In a fibre plug, a spring pushes the ferrule's holder forward. Something must stop it at the right place, yet go in after the holder has been inserted from the front. x is mm behind the plug's face, z mm above the fibre.

- Holder's waist: 1.5 wide, x 6.15 to 6.9, top at z 1.07. A loose plate 1.1 wide hangs below it, down to z -1.18, and must move freely.
- Housing: a wall at x 6.2 round a 3.1 bore takes the thrust. The cavity behind it is 3.5 wide with its roof at z 1.7, and is open below for fitting.
- Constant thrust: 4.4 N. The position along x sets the ferrule's tip.
- A thumb-driven slider also stops against the rear face, at x 6.9.
- Stay above z -2.235.
- 300,000 a year, fitted by hand without glue; flame class V-0.

The only way in is from below, so the part is a fork that is pushed up over the waist and snaps.

Its thickness does the locating: 0.7 mm between the housing's wall and the holder's rear shoulder, and it places the slider's stop as well. The legs are 1.55 mm apart, and the base lies at z -1.35, 0.17 mm under the plate.

Barbs of 0.3 mm catch over the top of the waist. To pass it, each leg spreads 0.275 mm. With 0.6 mm legs about 2.47 mm long, the strain is 1.5 × 0.6 × 0.275 / 2.47² = 4%, taken once. That suits nylon, here a V-0 grade. The tips of the spread legs only just clear the cavity's sides.

The outline is constant through the thickness, so it moulds with a straight pull, gated under the base.

The part in CadQuery (millimetres):

```python
"""Retaining clip. A fork that snaps over the holder's waist; the spring presses it against the housing, which places the ferrule's tip. Here x starts at the clip's front face, which lies 6.2 behind the plug's face."""

import cadquery as cq

PLAY = 0.1  # a side, on running fits
CAVITY_TOP = 1.7
HOLDER_TOP = 1
HEEL_Z = -1.15
WAIST_W = 1.5
CAM_RISE = 0.07
CLIP_T, CLIP_BOTTOM = 0.7, -1.95
CLIP_LEG, CLIP_BARB = 0.6, 0.3

inner, base, catch = (WAIST_W + PLAY / 2) / 2, HEEL_Z - 2 * PLAY, HOLDER_TOP + CAM_RISE + PLAY / 2
top = CAVITY_TOP - PLAY
half = [
    (inner + CLIP_LEG, CLIP_BOTTOM),
    (inner + CLIP_LEG, top),
    (inner, top),
    (inner - CLIP_BARB, catch + 0.1),
    (inner - CLIP_BARB, catch),
    (inner, catch),
    (inner, base),
]
clip = (
    cq.Workplane("YZ")
    .polyline(half + [(-y, z) for y, z in reversed(half)])
    .close()
    .extrude(CLIP_T)
)

result = clip
```
